This part ends the left wing of a flying-wing drone and holds its removable fin. Datum: the leading edge where the wing's 0.45 mm skins stop. The chord there is 419 mm. The tip runs 194 mm outboard, where the chord is 313 mm and the leading edge lies 172 mm further aft; the outer surface is given.

Inboard, a 3 mm plywood spar at 22 % of the chord ends 4 mm inboard of the datum, between carbon strips 15 mm wide. A rear web carries on outboard, with an elevon behind it as far as 139 mm out. A separate tail piece takes over 396 mm behind the datum. The fin's tongue, 80 × 16 mm and 30 mm long, is centred 122 mm behind the outboard leading edge; two screws 40 mm apart hold it. The elevons' 3 mm hinge rod must pass through. The fin loads the tongue with 8.5 N m. Sixty a year.

The leading edge curves back here, and a socket, a spar joint and a rod guide all sit inside a thin aerofoil. Formed skins would need several extra pieces for that, so I print it hollow in PA12 with 1 mm walls.

A spigot reaches 36 mm under the wing's skins and is bonded there, with gaps where the carbon strips lie. A 1.4 mm web is glued to the spar's front face and runs on, 1.2 mm thick where it slants aft, to the fin's socket, so the fin's 8.5 N m goes into the spar and not only into the skin. The socket has 1.4 mm walls and 0.25 mm of play round the tongue. Its screws go in from above through 6.2 mm recesses, so a broken fin changes with a screwdriver. The rod has a 3.3 mm hole.

The tip is split where the tail piece starts, so that it lies flat in the powder. Two strips reach 12 mm under the tail piece's skins for the bond.

The part in CadQuery (millimetres):

```python
"""Left wing tip.

Drawn from the tip of the aircraft's nose: x toward the left wing, y aft, z up. The brief's datum lies at (2286, 1606, 56).
The last line turns the part about that origin, as it lies in the printer.
"""

import math
from itertools import accumulate
import cadquery as cq

UP, DOWN = 1, -1  # the upper and the lower skin
LEFT, RIGHT = 1, -1
SIDES = (LEFT, RIGHT)
BOND = 0.1  # glue line
ROOT_X, ROOT_LE, ROOT_TE = 510, 660, 1420  # the wing joint
LE_SWEEP, TE_SWEEP = 28, 18.8
DIHEDRAL, WASHOUT = 1.8, 40  # degrees; rise of the trailing edge at the tip, mm
TIP_CAMBER = 5  # more camber at the tip, so that the wing trims at its cruising lift with level elevons
TIP_X = 2480
RAKE_X, RAKE_SLOPE, RAKE_BLEND = 2350, 0.54, 28  # where the leading edge sweeps further back, by how much, and how gently
THICK, CAMBER, REFLEX = 0.11, 0.17, 0.72  # thickness and reflexed camber line
TE_HALF = 1.4  # half the trailing edge's thickness
WING_SKIN = 0.45
FIN_TONGUE, FIN_TONGUE_Y, FIN_FIT = (80, 16, 30), 1900, 0.25  # a fin plugs into its wing tip: width, thickness and length
HINGE_CHORD = 0.745
ELEVONS = {"inner": (1682, 1992), "outer": (1995, 2425)}  # from x to x
ELEVON_GAP = 3
COVE = 7
CLEAR = {3: 3.4, 4: 4.5, 5: 5.5, 6: 6.6}  # ISO 273 clearance holes
PLY = 3
SPAR_CHORD = 0.22
CAP_W = 15
CAP_T = 2
SKIN_END = 2286
TIP_WALL, TIP_LAP, TIP_WEB = 1.0, 36, 1.4
TIP_SPLIT_Y = 2002
SPLIT_LAP = 12
HINGE_REACH = 22
HINGE_ROD = 3
X, Z = cq.Vector(1, 0, 0), cq.Vector(0, 0, 1)


def tan(degrees):
    return math.tan(math.radians(degrees))


def cos(degrees):
    return math.cos(math.radians(degrees))


def spaced(a, b, count):
    return [a + (b - a) * k / (count - 1) for k in range(count)]


def interpolate(rows, at, column=1):
    """A fair curve through a column of a table, which never overshoots its rows."""
    k = max(min(sum(row[0] <= at for row in rows) - 1, len(rows) - 2), 0)
    near = (max(k - 1, 0), k, min(k + 1, len(rows) - 2))
    before, here, after = ((rows[i + 1][column] - rows[i][column]) / (rows[i + 1][0] - rows[i][0]) for i in near)
    p, q = (2 * rate * here / (rate + here) if rate * here > 0 else 0 for rate in (before, after))
    step = rows[k + 1][0] - rows[k][0]
    t = (at - rows[k][0]) / step
    return rows[k][column] + step * (here * t * t * (3 - 2 * t) + p * t * (1 - t) ** 2 + q * t * t * (t - 1))


def half_thickness(u):
    """The NACA four-digit thickness at u of the chord, for a section as thick as it is long."""
    u = max(u, 0)
    return 5 * (0.2969 * math.sqrt(u) - 0.126 * u - 0.3516 * u**2 + 0.2843 * u**3 - 0.1036 * u**4)


def aerofoil(y, front, rear, side):
    u = (y - front) / (rear - front)
    return (rear - front) * (THICK * half_thickness(u) + side * CAMBER * u * (1 - u) * (REFLEX - u)) + TE_HALF * u


def leading_edge(x):
    return ROOT_LE + (x - ROOT_X) * tan(LE_SWEEP)


def trailing_edge(x):
    return ROOT_TE + (x - ROOT_X) * tan(TE_SWEEP)


def chord_point(x, u):
    return leading_edge(x) + u * (trailing_edge(x) - leading_edge(x))


class Wing:
    """One side of the left outer wing, with dihedral, washout and a raked tip."""

    points, seam = 25, BOND  # half the joint between the two sides

    def __init__(self, side):
        self.side = side

    def front(self, x):
        return leading_edge(x) + RAKE_SLOPE * RAKE_BLEND * math.log1p(math.exp((x - RAKE_X) / RAKE_BLEND))

    def rear(self, x):
        return trailing_edge(x)

    def height(self, x, y):
        return aerofoil(y, self.front(x), self.rear(x), self.side)

    def chord_z(self, x, y):
        u = (y - self.front(x)) / (self.rear(x) - self.front(x))
        return (x - ROOT_X) * (tan(DIHEDRAL) + u * (WASHOUT + 4 * TIP_CAMBER * (1 - u)) / (TIP_X - ROOT_X))

    def sunk(self, x, y, depth):
        """The height of the surface that lies depth under this one."""
        h, step = self.height(x, y), 1e-3
        if not depth:
            return h
        steep = math.hypot(1, (self.height(x + step, y) - h) / step, (self.height(x, y + step) - h) / step)
        return math.sqrt(max(h * h - 2 * depth * h * steep + depth * depth, 0)) if h > depth else 0

    def at(self, x, y, depth=0):
        return cq.Vector(x, y, self.chord_z(x, y) + self.side * max(self.sunk(x, y, depth), self.seam))

    def nose(self, x, depth):
        ahead, behind = self.front(x), self.front(x) + 40
        for _ in range(30 if depth else 0):
            middle = (ahead + behind) / 2
            ahead, behind = (ahead, middle) if self.sunk(x, middle, depth) else (middle, behind)
        return ahead

    def line(self, x, depth=0, short=0):
        """Points from nose to tail, closer together round the nose."""
        front, rear = self.nose(x, depth), self.rear(x) - short
        return [self.at(x, front + (rear - front) * (1 - cos(a)) / (1 - cos(130)), depth) for a in spaced(0, 130, self.points)]


WING = {side: Wing(side) for side in (UP, DOWN)}


def fair(points):
    return cq.Edge.makeSpline(points, parameters=list(range(len(points))))


def loop(*runs):
    """A closed wire: a spline through each run of points, and straight lines from run to run."""
    edges = []
    for run, following in zip(runs, runs[1:] + runs[:1]):
        edges += [fair(run), cq.Edge.makeLine(run[-1], following[0])]
    return cq.Wire.assembleEdges(edges)


def even(points, start, end, count):
    """Stations between which a section's points travel equally far: a loft through uneven sections bulges."""
    fine = spaced(start, end, 6 * count)
    rows = [points(t) for t in fine]
    run = [0, *accumulate(sum((q - p).Length for p, q in zip(a, b)) for a, b in zip(rows, rows[1:]))]
    return [interpolate(list(zip(run, fine)), s) for s in spaced(0, run[-1], count)]


def lofted(points, start, end, count):
    """A solid through the sections points(t)."""
    return cq.Workplane(obj=cq.Solid.makeLoft([loop(points(t)) for t in even(points, start, end, count)]))


def patch(surface, x0, x1, y0, y1, outer, inner, step=14):
    """The layer between two depths under a surface, over a rectangle."""
    ys = spaced(y0, y1, max(round((y1 - y0) / 30), 5))
    xs = spaced(x0, x1, max(round((x1 - x0) / step / 2), 2) * 2)
    sections = [loop([surface.at(x, y, outer) for y in ys], [surface.at(x, y, inner) for y in ys[::-1]]) for x in xs]
    return cq.Workplane(obj=cq.Solid.makeLoft(sections))


DEEP = 600


def block(x0, x1, y0, y1, z0, z1):
    return cq.Workplane("XY", origin=(x0, y0, z0)).box(x1 - x0, y1 - y0, z1 - z0, centered=False)


def rod(place, d, z0, z1):
    """A cylinder from z0 to z1 on the z axis of a place."""
    return cq.Workplane(place).workplane(offset=z0).circle(d / 2).extrude(z1 - z0)


def upright(corners):
    """A prism over a polygon of the plan."""
    return cq.Workplane("XY", origin=(0, 0, -DEEP / 2)).polyline(corners).close().extrude(DEEP)


def lap_strip(surface, x0, x1, y, wall, aft):
    """It grows from inside the wall on one side of y, and reaches aft (1) or forward (-1) under the wall on the other."""
    strip = patch(surface, x0, x1, *sorted((y - aft * 5, y + aft * SPLIT_LAP)), wall + BOND, 2 * wall + BOND, step=6)
    return strip.union(patch(surface, x0 + 0.5, x1 - 0.5, *sorted((y - aft * 4.5, y - aft * 2 * BOND)), wall / 2, 1.5 * wall, step=6))


class Web:
    """An upright web that stands on a line of the plan; in its own plane x runs along it and y up."""

    def __init__(self, origin, heading, thick=PLY):
        heading = cq.Vector(heading.x, heading.y, 0).normalized()
        self.plane = cq.Plane(cq.Vector(origin.x, origin.y, 0), heading, heading.cross(Z))
        self.thick = thick

    def run(self, x):
        """How far along the web the station x lies."""
        return (x - self.plane.origin.x) / self.plane.xDir.x

    def edge(self, s, side, sunk=0):
        faces = [self.plane.toWorldCoords((s, 0, z)) for z in (0, self.thick)]
        return side * min(side * WING[side].at(p.x, p.y, WING_SKIN + BOND + sunk).z for p in faces)

    def solid(self, start, end, sunk=0):
        stations = spaced(start, end, 61)
        top, bottom = ([self.plane.toWorldCoords((s, self.edge(s, side, sunk), 0)) for s in stations] for side in (UP, DOWN))
        outline = cq.Face.makeFromWires(loop(bottom, top[::-1]))
        return cq.Workplane(obj=cq.Solid.extrudeLinear(outline, self.plane.zDir * self.thick))


def midway(x, y):
    return (WING[UP].at(x, y) + WING[DOWN].at(x, y)) * 0.5


HINGE_START, HINGE_END = (midway(x, chord_point(x, HINGE_CHORD)) for x in (ELEVONS["inner"][0], SKIN_END))
HINGE_AXIS = (HINGE_END - HINGE_START).normalized()
HINGE_AFT = Z.cross(HINGE_AXIS).normalized()


def on_hinge(x):
    return HINGE_START + HINGE_AXIS * ((x - HINGE_START.x) / HINGE_AXIS.x)


def hinge_plane(x):
    return cq.Plane(on_hinge(x), HINGE_AFT, HINGE_AXIS)


SPAR_START, SPAR_TIP = (cq.Vector(x, chord_point(x, SPAR_CHORD), 0) for x in (ROOT_X, TIP_X))
WING_SPAR = Web(SPAR_START + Z.cross(SPAR_TIP - SPAR_START).normalized() * (PLY / 2), SPAR_TIP - SPAR_START)
REAR_WEB = Web(on_hinge(ROOT_X) - HINGE_AFT * (HINGE_REACH + BOND), HINGE_AXIS)
TIP_SPAR = Web(WING_SPAR.plane.origin + WING_SPAR.plane.zDir * (PLY + BOND), WING_SPAR.plane.xDir, TIP_WEB)  # of the wing tip
BETWEEN_CAPS = CAP_T + BOND
FIN_SEAT = cq.Plane(midway(TIP_X, FIN_TONGUE_Y), midway(TIP_X, FIN_TONGUE_Y + 40) - midway(TIP_X, FIN_TONGUE_Y - 40), X)
FIN_FACE = cq.Plane(FIN_SEAT.origin - HINGE_AXIS * (FIN_TONGUE[2] / 2), FIN_SEAT.xDir, HINGE_AXIS.cross(FIN_SEAT.xDir))
FIN_SCREWS = [
    cq.Plane(FIN_FACE.toWorldCoords((side * FIN_TONGUE[0] / 4, 0, FIN_TONGUE[1] / 2 + FIN_FIT + TIP_WEB)), FIN_FACE.xDir, FIN_FACE.zDir)
    for side in SIDES
]


def behind(web, x, gap):
    """The point of the plan, at station x, that lies so far behind a web's rear face."""
    origin, along = web.plane.origin - web.plane.zDir * gap, web.plane.xDir
    return x, origin.y + (x - origin.x) * along.y / along.x


def ahead(web, x, gap=BOND):
    return behind(web, x, -web.thick - gap)


def elevon_cutout():
    x0, x1 = ELEVONS["inner"][0] - ELEVON_GAP, ELEVONS["outer"][1] + ELEVON_GAP
    return [(x0, on_hinge(x0).y - COVE), (x1, on_hinge(x1).y - COVE), (x1, trailing_edge(x1) + 20), (x0, trailing_edge(x0) + 20)]


def wing_section(x, depth, short=0):
    upper, lower = (WING[side].line(x, depth, short) for side in (UP, DOWN))
    return upper[:0:-1] + [(upper[0] + lower[0]) * 0.5] + lower[1:]


def fin_tongue(grow, start=0):
    """It runs along the hinge rod, from so far beyond the wing tip's end."""
    width, thick, length = FIN_TONGUE
    mouth = cq.Plane(FIN_SEAT.origin + HINGE_AXIS * start, FIN_SEAT.xDir, X)
    outline = cq.Workplane(mouth).rect(width - 8, thick - 8).offset2D(4 + grow).val()
    return cq.Workplane(obj=cq.Solid.extrudeLinear(cq.Face.makeFromWires(outline), HINGE_AXIS * -(start + length + abs(grow))))


def wing_tip():
    """Its spigot is bonded under the skins and its web to the spar; the web runs on to the fin's socket."""
    start, lap, band, end, cove = SKIN_END + BOND, SKIN_END - TIP_LAP, SKIN_END + 8, TIP_X - BOND, ELEVONS["outer"][1] + ELEVON_GAP
    half, slant = FIN_TONGUE[0] / 2 + FIN_FIT + TIP_WEB / 2, HINGE_AXIS * (FIN_TONGUE[2] + 2)
    mouths = [FIN_SEAT.toWorldCoords((side * half, 0, 0)) for side in (-1, 1)]
    sockets = [[((mouth - slant).x, (mouth - slant).y), (mouth.x, mouth.y)] for mouth in mouths]

    def sleeve(x0, x1, depth):
        return cq.Workplane(obj=cq.Solid.makeLoft([loop(wing_section(x, depth, 60)) for x in (x0, x1)], True))

    def wall(points):
        return upright([(x, y - TIP_WEB * 0.6) for x, y in points] + [(x, y + TIP_WEB * 0.6) for x, y in points[::-1]])

    room = (
        lofted(lambda x: wing_section(x, TIP_WALL, 10), SKIN_END, end - TIP_WEB, 9)
        .cut(upright([(lap, 0), (band, 0), ahead(REAR_WEB, band, 1), ahead(REAR_WEB, lap, 1)]))
        .union(sleeve(lap - 1, band + 1, WING_SKIN + BOND + TIP_WALL))
        .cut(wall([behind(TIP_SPAR, x, -TIP_WEB / 2) for x in (start, band + 4)] + sockets[0]))
        .cut(wall(sockets[1]))
        .cut(block(cove, cove + TIP_WEB, ahead(REAR_WEB, cove)[1], trailing_edge(TIP_X), 0, DEEP))
        .cut(fin_tongue(FIN_FIT + TIP_WEB))
    )
    for screw in FIN_SCREWS:
        room = room.cut(rod(screw, 9, -1, 20))
    room = room.cut(rod(hinge_plane(cove + 0.7), 8, 0, 70))

    # the lip leaves room for the caps, and stops at the rear web
    lip = (
        sleeve(lap, start + 0.01, WING_SKIN + BOND)
        .cut(upright([behind(WING_SPAR, x, side * (CAP_W / 2 + 4) - PLY / 2) for side in SIDES for x in (lap - 1, start + 1)[::side]]))
        .cut(upright([ahead(REAR_WEB, x, 1) for x in (lap - 1, start + 1)] + [(x, trailing_edge(x)) for x in (start + 1, lap - 1)]))
    )

    tip = (
        lofted(lambda x: wing_section(x, 0), start, end, 9)
        .union(lip)
        .cut(room)
        .union(TIP_SPAR.solid(TIP_SPAR.run(lap), TIP_SPAR.run(start + 2), sunk=BETWEEN_CAPS))
        .cut(upright(elevon_cutout()))
        .cut(fin_tongue(FIN_FIT, 1))
    )
    for screw in FIN_SCREWS:
        tip = tip.cut(rod(screw, 6.2, 0, 20)).cut(rod(screw, CLEAR[3], -TIP_WEB - 1, 0))
    return tip.cut(rod(hinge_plane(cove), HINGE_ROD + 0.3, -5, 70))


TIP_LAY = (-5, 0, -14)

clear = TIP_WEB + 0.5
tip = wing_tip().cut(block(SKIN_END - 100, TIP_X + 100, TIP_SPLIT_Y, TIP_SPLIT_Y + DEEP, -DEEP / 2, DEEP / 2))
for side in (UP, DOWN):
    tip = tip.union(lap_strip(WING[side], ELEVONS["outer"][1] + ELEVON_GAP + clear, TIP_X - clear, TIP_SPLIT_Y, TIP_WALL, 1))

result = tip.rotate((0, 0, 0), (0, 0, 1), TIP_LAY[2]).rotate((0, 0, 0), (1, 0, 0), TIP_LAY[0])
```
